A centrifuge lid is built on a 2.5 mm steel sheet, too thin to hold its hinge and gas-spring screws. This part lies on the sheet, inside the lid, at each rear corner. One part must serve left and right.

Positions are x from the machine's centreline and y ahead of the hinge axis.

- Hinge: two M5 screws from below at x = 152 and 168, y = 21. Load 800 N.
- Gas-spring bracket: two M5 screws from below at x = 177.8, y = 73 and 89. The spring pulls up to 685 N at x = 207.
- An air slot, 80 × 10 mm, centred at x = 171, y = 45, stays open.
- A 4.2 mm screw for the lid's cover passes at x = 215, y = 22.
- The sheet is flat out to x = 225 and back to y = 13, where its upturned rim begins.
- Dry inside; 4,000 a year.

What the sheet lacks is thread depth and stiffness. A 5 mm S355 plate gives M5 screws six turns and is twice as thick as the sheet. It is laser-cut, tapped and zinced.

The plate measures 124 × 86 mm and ends 1 mm short of the rim's bends on both sides. It therefore carries the screws' moment to the stiff edge of the sheet instead of bending the middle.

The spring acts 29 mm outboard of its screws: 685 × 29 ≈ 20 N·m. Across the line of those screws, less their holes and the air slot, 66 mm of plate remains. That gives 20,000 / (66 × 5² / 6) ≈ 73 MPa if the full section shares the load.

Every plate has both hinge and spring threads. All holes go straight through, so turning the plate over makes the other hand.

The model, in build123d:

```python
"""Corner plate. Takes the screws of hinge and gas-spring bracket, and leads their moment into the sheet's rim; drawn for the right side.

z = 0 on the sheet; y runs to the rear, with the hinge axis at y = 250, so the brief's y is 250 less the y here."""

from build123d import *

REAR = 250
M5_HOLE = 5.5
LINER_T = 2.5
AIR_SLOT, AIR_SLOT_AT = (80, 10), (171, 205)
HINGE_X = 160
LEAF_HOLE_Y = -21
LID_LEAF_HOLES = (-8, 8)
STRIKER_Y = -197
STRIKER_T = 4
PLATE_T = 5
CORNER = (124, 86)
CORNER_AT = (162, 193)
SHELL_SCREWS = [(s * x, y, z) for s in (-1, 1) for x, y, z in ((210, STRIKER_Y, LINER_T + STRIKER_T), (215, 228, LINER_T + PLATE_T))]
STRUT_X = -207
STRUT_EYE_T = 10
LUG_X = STRUT_X + STRUT_EYE_T / 2 + 0.2
LUG_Y = 169
LUG_SCREWS = [(24, -8), (24, 8)]


def holes(plane, points, d, depth=6):
    with Locations(plane), Locations(*points):
        Cylinder(d / 2, 2 * depth, mode=Mode.SUBTRACT)


def shifted(points, by):
    return [(x + by[0], y + by[1]) for x, y in points]


with BuildPart() as plate:
    with BuildSketch():
        with Locations(CORNER_AT):
            RectangleRounded(*CORNER, 5)
        with Locations(AIR_SLOT_AT):
            RectangleRounded(*AIR_SLOT, 4, mode=Mode.SUBTRACT)
    extrude(amount=PLATE_T)
    holes(Plane.XY, [(HINGE_X + x, REAR + LEAF_HOLE_Y) for x in LID_LEAF_HOLES] + [(-x, y) for x, y in shifted(LUG_SCREWS, (LUG_X, LUG_Y))], 5)
    holes(Plane.XY, [SHELL_SCREWS[3][:2]], M5_HOLE)

result = plate.part
```
